The back of our drinks machine is what a technician opens first. Design its cover; 100 a year.

Measure x from the middle, z from the counter, and y rearward from the front panel. The cover lies against faces at y = 129. M4 threads wait there at x = 0, ±280, ±560, z = 32, and at x = ±187.5, z = 110 and 240. The deck ends in a flange that hangs outside the cover, inner face y = 130, down to z = 336, with clearance holes for M4 at z = 345, x = 0, ±280, ±560. Its underside is at z = 356. Water from the deck must run off outside.

End plates stand at x = ±592. A supply socket, Ø14 at its collar, sticks out at x = 25, z = 22 and stays on the machine. Up to 41 W of heat has to leave, part of it from boards behind x ±170, z 182 to 300. Nothing may rub on the counter during removal.

The cover carries almost nothing, so 1 mm steel is enough, laser-cut and powder coated. Both ends are bent forward 10 mm to keep their free upright edges straight; along its length the sheet is held by floor, ribs and the deck's flange.

Because the deck's flange must lap outside, the cover goes up behind it and comes off downward. Its top is at z = 352. A drop of 17 mm brings it to 335, just below the flange, and the lower edge from 22 to 5, still off the counter. The notch round the supply socket is 16 mm wide and runs up to z = 47, so the cover can make that drop with the socket in place.

Nine Ø5.5 holes take the screws into floor and ribs. Along the top the cover carries five clinch nuts, because those screws come through the flange from outside.

Air enters by two groups of slots low at the ends and leaves by two at z = 290 behind the boards. Forty slots of 40 × 4 mm give about 63 cm². Their outer edges are broken by 0.3 mm, and so is the cover's outline, which a hand grips as it comes off; the program draws all these edges sharp.

The part in CadQuery (millimetres):

```python
"""Rear cover. x and z are the brief's; y = 0 is the cover's outer face, which lies at the brief's y = 130."""

import math

import cadquery as cq

FORE = (0, -1, 0)
SIDES = (-1, 1)
WIDE = {3: 4, 4: 5.5, 5: 6}  # clearance holes that lie across bends
CLINCH = {3: (4.2, 6.3, 1.5), 4: (5.4, 7.9, 2), 5: (6.4, 8.7, 2)}  # hole, body, height
INNER = 592
COVER_T = 1
SHORT_FLANGE = 10
COVER_XS, COVER_LOW, COVER_HIGH = (-560, -280, 0, 280, 560), 32, 345
COVER_Z, COVER_DROP = (22, 352), 17  # the deck's flange laps over the cover, which drops so far to come off
RIB_XS = (-187.5, 187.5)
RIB_REAR_Z = (55, 330)
RIB_NUT_ZS = (110, 240)
INLET, INLET_NOTCH = (25, 22), 16  # supply socket, x and z, clear of the vents above
VENTS, VENT, VENT_PITCH, VENT_COUNT = [(-480, 150), (480, 150), (-100, 290), (100, 290)], (40, 4), 12, 10
RIB_NUTS = [(x, z) for x in RIB_XS for z in RIB_NUT_ZS]
COVER_SCREWS = [(x, COVER_LOW) for x in COVER_XS] + RIB_NUTS


def middle(span):
    return (span[0] + span[1]) / 2


def length(span):
    return abs(span[1] - span[0])


def flange(corner, out, way, width, height, t):
    """A square bend of inside radius t. The sheet runs out to corner, the middle of the sharp outer edge, and turns that way."""
    plane = cq.Plane(origin=corner, xDir=out, normal=cq.Vector(*out).cross(cq.Vector(*way)))
    c = math.sqrt(0.5)
    return (
        cq.Workplane(plane)
        .moveTo(-2 * t, 0)
        .threePointArc((-2 * t + 2 * t * c, 2 * t - 2 * t * c), (0, 2 * t))
        .lineTo(0, height)
        .lineTo(-t, height)
        .lineTo(-t, 2 * t)
        .threePointArc((-2 * t + t * c, 2 * t - t * c), (-2 * t, t))
        .close()
        .extrude(width / 2, both=True)
    )


outer, zs = INNER - 1, COVER_Z
vent_slots = [(x + (i - (VENT_COUNT - 1) / 2) * VENT_PITCH, z) for x, z in VENTS for i in range(VENT_COUNT)]

cover = (
    cq.Workplane("XZ")
    .moveTo(0, middle(zs))
    .rect(2 * (outer - 2 * COVER_T), length(zs))
    .extrude(COVER_T)
    .pushPoints(vent_slots)
    .slot2D(*VENT, angle=90)
    .cutBlind(COVER_T)
    .pushPoints(COVER_SCREWS)
    .circle(WIDE[4] / 2)
    .cutBlind(COVER_T)
    .pushPoints([(x, COVER_HIGH) for x in COVER_XS])
    .circle(CLINCH[4][0] / 2)
    .cutBlind(COVER_T)
    .pushPoints([INLET])
    .slot2D(2 * COVER_DROP + INLET_NOTCH, INLET_NOTCH, angle=90)
    .cutBlind(COVER_T)
)
for s in SIDES:
    cover = cover.union(
        flange((s * outer, 0, middle(RIB_REAR_Z)), (s, 0, 0), FORE, length(RIB_REAR_Z), SHORT_FLANGE, COVER_T)
    )

result = cover
```
